The thumb of a player rests on this part, which sits on a bought joystick in a remote. All sizes are from the stick's pivot.
- Lever: 4 mm round with two flats 3 mm apart, from 7 to 12.5 mm above the pivot. It tilts 23° every way and clicks down by 0.4 mm.
- Case: a hollow dome round the pivot, 14.2 mm inside radius and 15.7 mm outside, with a square opening of 19 mm whose corners are rounded to 4.8 mm. The part is fitted before the case goes on, from above.
- The joystick's frame stays within 11.4 mm of the upright axis and, above the pivot, within 11.3 mm of the pivot.
- The opening should stay covered as the stick moves, and a child must not be able to pull the part out.
- It turns with the lever, without slack.
- 200,000 a year.

A spherical skirt answers both the gap and the pull. It is centred on the pivot, so it can tilt inside the dome at a constant 0.5 mm gap. It is 1.1 mm thick, between the joystick's frame and the dome, and over 26 mm across, so it can't leave through a 19 mm opening. It reaches 74° from the axis. At full tilt 51° remain, which covers the opening's sides at 42°; only a rounded corner shows a sliver, at full diagonal tilt.

Above it a 6.6 mm neck clears the opening's edge at full tilt. The thumb disc is 17 mm wide and dished by 0.6 mm. Its underside starts 16.2 mm above the pivot, so at least 0.1 mm remains over the dome when the stick clicks.

The socket copies the lever, with its flats 0.05 mm tight. ABS gives a little and holds. In the mould a core forms skirt and socket, and two slides the neck.

CAD program (build123d, mm):

```python
"""Stick cap. Origin on the stick's pivot: thumb dish, neck and the skirt that closes the case's opening and keeps the cap captive."""

import math
from build123d import *

DRAFT = 0.7  # degrees, on the bore above the lever's socket
TIGHT = 0.05  # press fit across the lever's two flats
CAP_D, CAP_TOP, CAP_T, CAP_DISH, NECK_D, SKIRT_R, SKIRT_T, SKIRT_ANGLE = 17.0, 19.0, 2.0, 0.6, 6.6, 13.7, 1.1, 74
LEVER_D = 4.0
LEVER_FLATS = 3.0
LEVER_GRIP = (8.0, 12.5)


def lean(height, draft=DRAFT):
    return abs(height) * math.tan(math.radians(draft))


def boss(x, y, tip, root, d, mode=Mode.ADD, draft=DRAFT):
    """An upright round of diameter d at the height tip, which widens by its draft toward the height root."""
    radii = (d / 2, d / 2 + lean(root - tip, draft))[::1 if tip < root else -1]
    with Locations((x, y, (tip + root) / 2)):
        Cone(*radii, abs(root - tip), mode=mode) if draft else Cylinder(d / 2, abs(root - tip), mode=mode)


def lead_in(x, y, z, d, way, size=0.3):
    """A chamfer at the mouth of a bore that opens upward (way 1) or downward (-1)."""
    boss(x, y, z - way * size, z + way * 0.1, d, Mode.SUBTRACT, 45)


inner, neck, rim = SKIRT_R - SKIRT_T, NECK_D / 2, CAP_D / 2
polar = lambda r, a: (r * math.sin(math.radians(a)), r * math.cos(math.radians(a)))
on = lambda r, x: (x, math.sqrt(r * r - x * x))
with BuildPart() as cap:
    with BuildSketch(Plane.XZ):
        with BuildLine():
            ThreePointArc((0, CAP_TOP - CAP_DISH), (rim / 2, CAP_TOP - CAP_DISH * 0.72), (rim - 0.8, CAP_TOP))
            RadiusArc((rim - 0.8, CAP_TOP), (rim, CAP_TOP - 0.8), 0.8)
            Polyline((rim, CAP_TOP - 0.8), (rim, CAP_TOP - CAP_T + 0.3), (neck, CAP_TOP - CAP_T - 0.8), on(SKIRT_R, neck))
            RadiusArc(on(SKIRT_R, neck), polar(SKIRT_R, SKIRT_ANGLE), SKIRT_R)
            hem = on(inner, polar(SKIRT_R, SKIRT_ANGLE)[1])[::-1]
            Line(polar(SKIRT_R, SKIRT_ANGLE), hem)
            RadiusArc(hem, on(inner, neck), -inner)
            Polyline(on(inner, neck), (neck - 0.1, LEVER_GRIP[0]), (0, LEVER_GRIP[0]), (0, CAP_TOP - CAP_DISH))
        make_face()
    revolve()
    with BuildSketch(Plane.XY.offset(LEVER_GRIP[0])):  # the lever's two flats
        Circle(LEVER_D / 2)
        Rectangle(LEVER_D + 1, LEVER_FLATS - TIGHT, mode=Mode.INTERSECT)
    extrude(amount=LEVER_GRIP[1] - LEVER_GRIP[0], mode=Mode.SUBTRACT)
    lead_in(0, 0, LEVER_GRIP[0], LEVER_D - 0.3, -1, 0.4)
    boss(0, 0, CAP_TOP - CAP_T - 0.2, LEVER_GRIP[1], LEVER_FLATS - 0.3, Mode.SUBTRACT)

result = cap.part
```
